Magnetic encoders sit close behind a brake coil and a motor, and need a screen against their stray fields. It mounts flat on the rear face of an aluminium carrier, the datum, under three M2 screws on a 45 mm circle at 90°, 210° and 330°. A 19.6 mm hub neck turns through its centre. The hub's 30 mm flange, with the code ring behind it, begins 1.6 mm from the carrier, and a puller needs 1 mm of free space in front of that flange. Posts 4.4 mm in diameter stand on the same 45 mm circle at 72°, 180° and 288°. The quantity is 2,000 a year.

A screen for steady and slow fields has to be magnetic, so this is mild steel. Bought as galvanised sheet and cut by laser, it needs no plating step and no die.

Thickness comes from the gap: 0.5 mm leaves 1.1 in front of the flange, enough for the puller. The disc is 39 mm across. It covers the 30 mm code ring with 4.5 mm to spare all round and passes the posts by 0.8.

The 21 mm hole clears the turning neck by 0.7 mm a side and leaves as little open as that allows. Three ears, 6.4 mm wide with 2.2 mm holes, reach out between the posts to the screws.

CAD program (build123d, mm):

```python
"""Shield."""

import math
from build123d import *

CLEAR = {2: 2.2, 2.5: 2.7, 3: 3.4}
BRAKE_PCD = 45
BRAKE_MOUNT_ANGLES = [90, 210, 330]
SHIELD_D, SHIELD_BORE, SHIELD_T, EAR_W, EAR_BLEND = 39, 21, 0.5, 6.4, 1.5


def around(pcd, angles, z=0):
    """Places on a pitch circle, each with its x pointing outward."""
    return [Rot(0, 0, a) * Pos(pcd / 2, 0, z) for a in angles]


def corners_at(sketch, d):
    """The corners in which other edges meet the circle of diameter d."""
    return [v for v in sketch.vertices() if abs(math.hypot(v.X, v.Y) - d / 2) < 1e-3 and abs(v.Y) > 1e-3]


def eared_disc(d, angles):
    """A disc with an ear for each screw on the brake's pitch circle."""
    with BuildSketch() as sketch:
        Circle(d / 2)
        with Locations(*around(BRAKE_PCD - EAR_W, angles)):
            SlotCenterToCenter(EAR_W, EAR_W)
        fillet(corners_at(sketch, d), EAR_BLEND)
    return sketch.sketch


with BuildPart() as shield:
    extrude(eared_disc(SHIELD_D, BRAKE_MOUNT_ANGLES), SHIELD_T)
    Hole(SHIELD_BORE / 2)
    with Locations(*around(BRAKE_PCD, BRAKE_MOUNT_ANGLES)):
        Hole(CLEAR[2] / 2)

result = shield.part
```
